Six tube ends on each weight rack need plugging: two are the free ends of handles, four are storage posts hidden inside plastic sleeves. One part should serve all of them.

The tube is 25 mm outside with a 2 mm wall, sawn square. Inside a sleeve there is room for only 4.5 mm beyond the tube's end, in a bore of 25.4 mm. On the handles the part is touched and sometimes knocked. It must go in by hand or with a light tap, stay in without glue, and cope with the usual scatter of a welded tube's bore. 30,000 a year.

The sleeve sets the head: 25 mm across, flush with the tube, and 3 mm thick, so it clears both limits. Its edge is bevelled for the hand.

The tube's bore is 21 mm. A plain plug made to fit tightly would jam in one tube and drop out of the next. So the shank is 20.8 mm, loose in the bore, and eight small ribs stand out to 21.8 mm. They crush by 0.4 mm a side and take up the scatter. The shank is 12 mm long with a tapered tip; the ribs stop 3 mm short of it, so the plug finds its way in before it grips.

I mould it in TPE, which lets the ribs give and feels soft on the handles. The plug is hollow, with walls of about 2 mm for even cooling. Everything draws along the axis, so a simple two-part mould does.

The model, in OpenSCAD:

```openscad
// End cap. Hollow plug for the 25 tube; its head bears on z = 0.

$fn = 96;

PIPE_D = 25;  // posts and handles
PIPE_WALL = 2;
END_CAP_HEAD = 3;
END_CAP_SHANK = 12;
RIB_R = 1;  // end caps hold by crush ribs that are RIB_BITE over their bore
RIB_BITE = 0.8;
RIB_PLAY = 0.2;
CORE_DRAFT = 0.5;
PIPE_BORE = PIPE_D - 2 * PIPE_WALL;
SLOPE = tan(CORE_DRAFT);

shank = (PIPE_BORE - RIB_PLAY) / 2;
wall = 2;
eps = 0.01;

module cap() {
    rotate_extrude()
        polygon([
            [0, END_CAP_HEAD - wall],
            [shank - wall - 0.2, END_CAP_HEAD - wall],
            [shank - wall, -END_CAP_SHANK],
            [shank - 0.6, -END_CAP_SHANK],
            [shank - SLOPE * (END_CAP_SHANK - 2), 2 - END_CAP_SHANK],
            [shank, 0],
            [PIPE_D / 2, 0],
            [PIPE_D / 2, 1],
            [PIPE_D / 2 - 2, END_CAP_HEAD],
            [0, END_CAP_HEAD],
        ]);
}

module ribs() {
    length = END_CAP_SHANK - 3;
    for (a = [0 : 45 : 315])
        rotate(a)
            translate([(PIPE_BORE + RIB_BITE) / 2 - RIB_R, 0, -length])
                cylinder(h = length + eps, r1 = RIB_R - SLOPE * length, r2 = RIB_R + SLOPE * eps);
}

union() {
    cap();
    ribs();
}
```
